The free upper end of a ball screw runs inside a hollow steel rod and must not whip at 3,000 rpm. A ball bearing sits on the screw's tip; this piece goes between it and the rod. 300 a year.

- Bearing: 22 mm outside, 6 mm wide, with an outer ring that need not turn.
- Rod bore: 26 mm, drawn tube. The rod does not turn but slides past at up to 500 mm/s over 250 mm, with some grease.
- Above the bearing, a circlip and its lugs turn within a 16 mm circle. Below it, the screw is 20 mm in diameter.
- The piece must stay on the bearing in both directions of travel.
- It is fitted on the bench before the rod goes over it.
- Load: only the screw's small side forces.

Sliding on drawn steel with little grease calls for a plastic that runs quietly and does not score the bore, so I turn it from acetal rod. At 25.6 mm it has 0.4 mm of play in the tube, enough for a bore that is not ground.

It has to hold the bearing without screws. A lip with a 19 mm opening stops it at the top, clear of the circlip. At the bottom a barb reaches 0.5 mm under the outer ring, with a taper that leads the bearing in. A 3 mm slit through one side lets the ring spring open over the bearing.

The same slit could let it come off again, but the rod prevents that. To pass the barb the ring must grow by about 1 mm, to 26.6 mm, and the bore is only 26 mm. A 1 mm chamfer on the top edge helps the rod over it.

The part in CadQuery (millimetres):

```python
"""Tip guide. A slit tyre that snaps over the tip bearing; inside the rod it has no room to open again."""

import cadquery as cq

LEAD_IN = 0.5  # half the chamfer on the top edge
TIP = dict(bore=10, split=13.8, outside=22, width=6)  # bearing 6900
TIP_GUIDE_D, TIP_GUIDE_L, TIP_GUIDE_LIP_D, TIP_GUIDE_SLIT = 25.6, 8, 19, 3
TIP_SEAT_L, BARB, BARB_L = TIP["width"] + 0.1, 0.5, 1.5


def half_section(*points):
    """The (radius, z) outline of a round piece."""
    return cq.Workplane("XZ").polyline(points).close()


r, seat, lip = TIP_GUIDE_D / 2, TIP["outside"] / 2, TIP_GUIDE_LIP_D / 2
guide = (
    half_section(
        (seat, -BARB_L), (r, -BARB_L), (r, TIP_GUIDE_L), (lip, TIP_GUIDE_L), (lip, TIP_SEAT_L), (seat, TIP_SEAT_L), (seat, 0), (seat - BARB, 0), (seat - BARB, -BARB))
    .revolve(360, (0, 0, 0), (0, 1, 0))
    .faces(">Z").edges(cq.selectors.RadiusNthSelector(-1)).chamfer(2 * LEAD_IN)
    .cut(cq.Workplane("XY").box(TIP_GUIDE_D, TIP_GUIDE_SLIT, 2 * TIP_GUIDE_L, centered=(False, True, True)))
)

result = guide
```
